Crates of up to 800 kg, 680 mm wide with flat bottoms, cross a free-turning roller on their way between two conveyors. Design its barrel. The crate always rests partly on a conveyor too, so allow half its weight on the roller, spread along it.

The roller's top must lie 25 mm above its axis. With an end cap at each end it is 680 mm long; each cap has a 5 mm flange outside the barrel and a plastic plug pressed 17 mm into it, and the caps are turned to suit the bore. The roller runs in the open, in a dry warehouse. 200 a year.

The height fixes the outside at 50 mm, and the caps' flanges leave 670 mm of length. What remains is the wall.

Half the crate is 3.92 kN. Spread along the barrel it bends it with 3.92 kN x 0.67 m / 8 = 328 Nm. A 2 mm wall has a section modulus of about 3,480 mm³, so the stress is 94 MPa. Even the whole crate would give 189 MPa, still below the 235 MPa yield of S235.

Precision tube is used because the bore of 46 mm has to grip the pressed plugs as it comes, without boring. The barrel is then only sawn square to length. Zinc plating keeps the bare running surface from rusting, where paint would wear off under the crates.

CAD program (build123d, mm):

```python
"""Roller tube."""

from build123d import *

STANDING = (Align.CENTER, Align.CENTER, Align.MIN)
ROLLER_D = 50
ROLLER_L = 680
ROLLER_CAP_T = 5
ROLLER_WALL = 2


def disc(d, z0, z1, mode=Mode.ADD, centre=(0, 0)):
    with Locations((*centre, z0)):
        Cylinder(d / 2, z1 - z0, align=STANDING, mode=mode)


half = ROLLER_L / 2 - ROLLER_CAP_T
with BuildPart() as tube:
    disc(ROLLER_D, -half, half)
    disc(ROLLER_D - 2 * ROLLER_WALL, -half, half, Mode.SUBTRACT)

result = tube.part
```
